This is the middle gear of a small toy gearbox: it takes drive from one acetal gear and passes it to another, and it turns at up to 970 rpm on a fixed 2 mm steel pin. Both its meshes are module 0.5 with 20 degree teeth.

Measure along the pin from the post at the input end, with the second post 7.5 mm away. The driving pinion has 10 teeth, shifted out by 0.3 module; its axis is 10.75 mm away and it ends 3.75 mm from the first post. The driven wheel has 36 teeth, shifted in by 0.3 module; its axis is 11.5 mm away and it lies from 3.75 to 6.75 mm. The reduction at the input must be 3.3:1. The output torque peaks at 6 mN m, when a clutch further on slips. Grease is allowed. 100,000 a year.

The ratio and centre distances fix the teeth: 33 on the wheel and 10 on the pinion. I make both in one piece, so no joint has to carry the torque.

Both neighbours are acetal, so this one is nylon, PA6, to keep like from running on like. It is injection moulded with wheel and pinion in the same mould half, so that they run true to each other.

The wheel is 2.5 mm wide and the pinion 4.5 mm, 7 mm in all, which leaves 0.25 mm to each post. The wheel ends 1 mm short of the driven wheel beside it. At peak torque the pinion's teeth carry 6 / 2.5 = 2.4 N over 3 mm of face, roughly 6 MPa.

Shifting the pinion out by 0.3 module thickens the roots of its few teeth. The wheel is shifted in to match, and its teeth are 0.1 mm thinner for backlash. The 2.2 mm bore runs free on the pin and still leaves 0.9 mm under the pinion's roots.

The part in build123d (millimetres):

```python
"""The middle gear. z = 0 is the wheel's outer face, 0.25 mm from the first post; z runs along the pin toward the second post."""

import math
from build123d import *

STAGES = [(0.5, 10, 30), (0.5, 10, 33), (0.5, 10, 36), (0.8, 10, 33)]
SHIFT, BACKLASH, PRESSURE_ANGLE = 0.3, 0.2, 20  # shift and backlash in modules
CLUSTERS = [(-0.5, 2.5, 4.5), (-4, 2.5, 4.5), (-7.5, 3, 8)]  # for each gear in turn: its place in the gearbox (not used here), widths of wheel and pinion
GEAR_BORE = 2.2


def turned(profile):
    """A body of revolution about z from (r, z) corners that start and end next to the axis."""
    with BuildPart() as body:
        with BuildSketch(Plane.XZ):
            Polygon((0, profile[0][1]), *profile, (0, profile[-1][1]), align=None)
        revolve(axis=Axis.Z)
    return body.part


def gear_outline(module, teeth, is_pinion):
    """Involute teeth, one of them on +x. Pinions are shifted out; wheels are shifted in and carry the backlash."""
    alpha, shift = math.radians(PRESSURE_ANGLE), SHIFT if is_pinion else -SHIFT
    pitch_r = module * teeth / 2
    base, root = pitch_r * math.cos(alpha), pitch_r + module * (shift - 1.25)
    tip = pitch_r + module * (shift + (0.9 if is_pinion else 1))
    thickness = math.pi / 2 + 2 * shift * math.tan(alpha) - (0 if is_pinion else BACKLASH)

    def half_angle(r):
        roll = math.acos(min(base / r, 1))
        return thickness / teeth + math.tan(alpha) - alpha - math.tan(roll) + roll

    def point(r, angle):
        return r * math.cos(angle), r * math.sin(angle)

    low = max(base, root)
    radii = [low + (tip - low) * share for share in (0, 0.1, 0.35, 0.65, 1)]
    edges = []
    for k in range(teeth):
        middle, step = 2 * math.pi * k / teeth, 2 * math.pi / teeth
        for way in (-1, 1):
            flank = [point(r, middle + way * half_angle(r)) for r in radii]
            edges.append(Edge.make_spline([Vector(p) for p in flank]))
            if low > root:
                edges.append(Edge.make_line(point(root, middle + way * half_angle(low)), flank[0]))
        edges.append(Edge.make_three_point_arc(*(point(tip, middle + way * half_angle(tip)) for way in (-1, 0, 1))))
        edges.append(Edge.make_three_point_arc(*(point(root, middle + a) for a in (half_angle(low), step / 2, step - half_angle(low)))))
    return Face(Wire(edges))


def bore_with_lead_ins(d, length):
    return turned([(d / 2 + 0.25, 0), (d / 2, 0.3), (d / 2, length - 0.3), (d / 2 + 0.25, length)])


k = 1

_, wheel_w, pinion_w = CLUSTERS[k]
with BuildPart() as gear:
    extrude(gear_outline(STAGES[k][0], STAGES[k][2], False), amount=wheel_w, dir=(0, 0, 1))
    extrude(gear_outline(STAGES[k + 1][0], STAGES[k + 1][1], True), amount=wheel_w + pinion_w, dir=(0, 0, 1))
    add(bore_with_lead_ins(GEAR_BORE, wheel_w + pinion_w), mode=Mode.SUBTRACT)

result = gear.part
```
